Each arm of a small dozer blade swings on an M10 bolt through a flat steel ear on the frame. The bolt has to be fully tight, yet the arm must stay free to turn. Design the piece that makes both possible.

Starting at the ear's inner face, the stack on the bolt is: a 3 mm shim, the 5 mm steel arm, another 3 mm shim, then a 30 mm washer and the nut. The shims have a 17 mm bore. The arm's hole is yours to specify, up to 20 mm.

The blade swings about 30° at a few degrees a second. With the push all on one corner, an arm can load its pivot with 3 kN. Gravel, salt and snow get in; it is greased at service. 800 a year.

A sleeve on the bolt takes the clamping force, and the arm turns round it. Shims and arm add up to 11 mm. The sleeve is 11.5 mm long, so 0.5 mm of side play remains however hard the nut is tightened. Without the sleeve, the nut would grip the arm.

The outside is 16 mm, which passes through the shims' 17 mm bore; the arm's hole should be 16.3 mm. The bore is 10.2 mm for the bolt. Pressure under the arm is 3,000 / (16 × 5) = 38 MPa, acceptable for greased steel that moves slowly through a small angle.

It is turned from S235 bar, with 0.3 mm chamfers at both ends, and zinc plated against salt. When it wears, it is changed by undoing one bolt.

The model, in CadQuery:

```python
"""Dozer bush. The pivot bolt is tightened on this, and the arm turns round it."""

import cadquery as cq

BUSH_D, BUSH_BORE, BUSH_FLOAT = 16, 10.2, 0.5
ARM_T = 5
SHIM = (30, 17, 3)  # a washer on each side of an arm, picked to suit the weldments
DOZER_BUSH_L = ARM_T + 2 * SHIM[2] + BUSH_FLOAT
outside = BUSH_D
bore = BUSH_BORE
length = DOZER_BUSH_L
edge = 0.3

result = (
    cq.Workplane("XY")
    .circle(outside / 2)
    .circle(bore / 2)
    .extrude(length)
    .edges("%CIRCLE")
    .chamfer(edge)
)
```
